A robot's travelling head needs a smooth housing that lifts off upward. Millimetres: x from the middle, y forward, z up. A cable chain stands behind y −0.5.

- Fixing: M3 threads facing sideways at x ±57.5, z 8 and x ±56.5, z 103; y 106.5.
- Inside: motor, x −12 to 49, y 4 to 104, z 32 to 92; mounting plate up to z 168.
- In front, a column 76 wide slides up and down, its back at y 126. Its cap, equally wide, reaches back to y 111 and comes down to z 126.
- Two legs, x ±26 to ±49, go down to z −31 before the beam and are to be hidden. Beam: top z −2, front y 108.
- Cables and their bracket leave at the rear, x −24 to 16, up to z 58.5.
- A 16 mm push button on the left, y 81, z 134, must be in a finger's reach.
- 150 a year for five years.

Seven hundred and fifty covers over five years justify a mould, and ABS takes paint well. The wall is 2.5 mm throughout: inside and outside both have 0.6° of draft, so it stays even over the 220 mm height. The nominal width of 118 mm applies at z = 103, where the upper fixings meet the inner face.

The column decides the front. Up to z = 167 the cover is 125 mm deep, and its two ears reach almost to the column's back. Above that it steps back to 108 mm, which leaves at least 3 mm to the passing cap. Between the ears, a window 78 mm wide at its top lets the cap pass with 1 mm a side. Two skirts run 46 mm down past the beam and hide the legs.

At the rear, a notch 41 mm wide and 61 mm high is open at the bottom, so the cover lifts over the cables as far as the chain's arch; to take it right off, the chain is undone first. The button stays on the machine behind a 24 mm window, so no lead ties the cover down.

The model, in CadQuery:

```python
"""Carriage cover."""

from math import radians, tan
import cadquery as cq

CLEAR = {2: 2.4, 2.5: 2.9, 3: 3.4, 4: 4.5, 5: 5.5, 6: 6.6}
DRAFT = 0.6  # of the moulded covers
SLOPE = tan(radians(DRAFT))
BEAM_W = 160
BEAM_MID = 28
SHELL_W, SHELL_D, SHELL_H, SHELL_R, SHELL_T = 118, 108, 220, 16, 2.5
EAR_D, EAR_H, EAR_BLEND, SKIRT_H, WINDOW_W, WINDOW_H = 125, 167, 3, 46, 78, 171
NOTCH_X, NOTCH_H, NOTCH_R, NOTCH_MOUTH_R = (-24.5, 16.5), 61, 2.5, 1
SHELL_SCREW_Y = 106.5
SHELL_SCREW_ZS = (8, 103)
SHELL_DATUM = SHELL_SCREW_ZS[1]  # the cover has its sizes at this height
BUTTON_AT = (-53.5, 81, 134)
BUTTON_WINDOW = 24


def both_sides(*corners):
    """The corners of a right half, and their mirror image."""
    return [*corners, *[(-x, y) for x, y in reversed(corners)]]


def shell_body(inset):
    """The tall hood, and the lower step whose ears flank the column. Inside and outside have the same draft, for an even wall"""
    foot = -2 * SKIRT_H
    more = (SHELL_DATUM - foot) * SLOPE - inset

    def box(rear, front, top):
        return (
            cq.Workplane("XY", origin=(0, (rear + front) / 2, foot))
            .rect(SHELL_W + 2 * more, front - rear + 2 * more)
            .extrude(top - inset - foot, taper=DRAFT)
            .edges("not <Z")
            .fillet(SHELL_R - inset)
        )

    hood = box((SHELL_DATUM - NOTCH_H) * SLOPE, SHELL_D, SHELL_H)
    step = box(SHELL_D / 3, EAR_D, EAR_H)
    return (
        hood.union(step)
        .edges("|X")
        .edges(cq.selectors.NearestToPointSelector((0, SHELL_D - SHELL_R, EAR_H)))
        .fillet(EAR_BLEND + inset)  # runs out into both sides
    )


def under_shell():
    """All that lies under the cover's lower edge; two skirts go down in front of the beam"""
    foot, wide, edge = -3 * SKIRT_H, 2 * SHELL_W, BEAM_MID + BEAM_W / 2 + 2
    return (
        cq.Workplane("YZ")
        .polyline([(-wide, foot), (wide, foot), (wide, -SKIRT_H), (edge + 2.5, -SKIRT_H), (edge, 0), (-wide, 0)])
        .close()
        .extrude(wide, both=True)
    )


def shell_moulding():
    # notch for the cables
    half = (NOTCH_X[1] - NOTCH_X[0]) / 2
    middle = sum(NOTCH_X) / 2
    notch = (
        cq.Workplane("XZ", origin=(middle, 10, 0))
        .polyline(both_sides((half + 5, -5), (half + 5, 0), (half + NOTCH_H * SLOPE, 0), (half, NOTCH_H)))
        .close()
        .extrude(SHELL_R + 14)
        .edges("|Y and >Z")
        .fillet(NOTCH_R)
        .edges("|Y")
        .filter(lambda e: abs(e.Center().z) < 0.1 and abs(e.Center().x - middle) < half + 2)
        .fillet(NOTCH_MOUTH_R)
    )
    # window for the column
    window = (
        cq.Workplane("XZ", origin=(0, EAR_D + 4, 0))
        .polyline(both_sides((WINDOW_W / 2 + (WINDOW_H + 2 * SKIRT_H) * SLOPE, -2 * SKIRT_H), (WINDOW_W / 2, WINDOW_H)))
        .close()
        .extrude(SHELL_R + 14)
        .edges("|Y and >Z")
        .fillet(1)
    )
    return shell_body(0).cut(shell_body(SHELL_T)).cut(under_shell()).cut(notch).cut(window)


screw_holes = (
    cq.Workplane("YZ", origin=(-SHELL_W, 0, 0))
    .pushPoints([(SHELL_SCREW_Y, z) for z in SHELL_SCREW_ZS])
    .circle(CLEAR[3] / 2)
    .extrude(2 * SHELL_W)
)
button_hole = cq.Workplane("YZ", origin=BUTTON_AT).circle(BUTTON_WINDOW / 2).extrude(-SHELL_R)

cover = shell_moulding().cut(screw_holes).cut(button_hole)

result = cover
```
